A side rail of a walking robot is screwed to an aluminium gear case, but a bearing shoulder in the middle holds it 1 mm off the case. Something must fill that gap at each of the rail's two screws, or tightening them will bow the rail.

The screws are countersunk M2.5, 2.8 mm in from the ends of the case. The rail is 11 mm high and 3 mm thick. The nearest other part in the gap is a round flange whose edge is 8 mm from the screw's centre. The joint sees the screw's clamping force, taken as 700 N, and must not slacken with time. With two rails a robot we need 120 a year.

The gap is 1 mm, a stock sheet thickness, so the part is a plain ring cut by laser from 1 mm 5052. The sheet sets the height and nothing needs machining; tumbling takes off the burr, which would otherwise tilt the rail.

The bore is 2.7 mm, to pass the M2.5 screw. The outside is 6 mm. That leaves 22.5 mm² under the clamping force, 700 / 22.5 = 31 MPa, far below the sheet's yield of about 190. A plastic ring would creep under that load and let the screw go slack. At 6 mm it stays 5 mm clear of the flange and hides behind the rail, overhanging the end of the case by only 0.2 mm.

The model, in CadQuery:

```python
"""Rail standoff."""

import cadquery as cq

RAIL_SCREW = 2.5
FLANGE_T = 1
SPACER_D = 6

result = (
    cq.Workplane("XY")
    .circle(SPACER_D / 2)
    .circle((RAIL_SCREW + 0.2) / 2)
    .extrude(FLANGE_T)
)
```
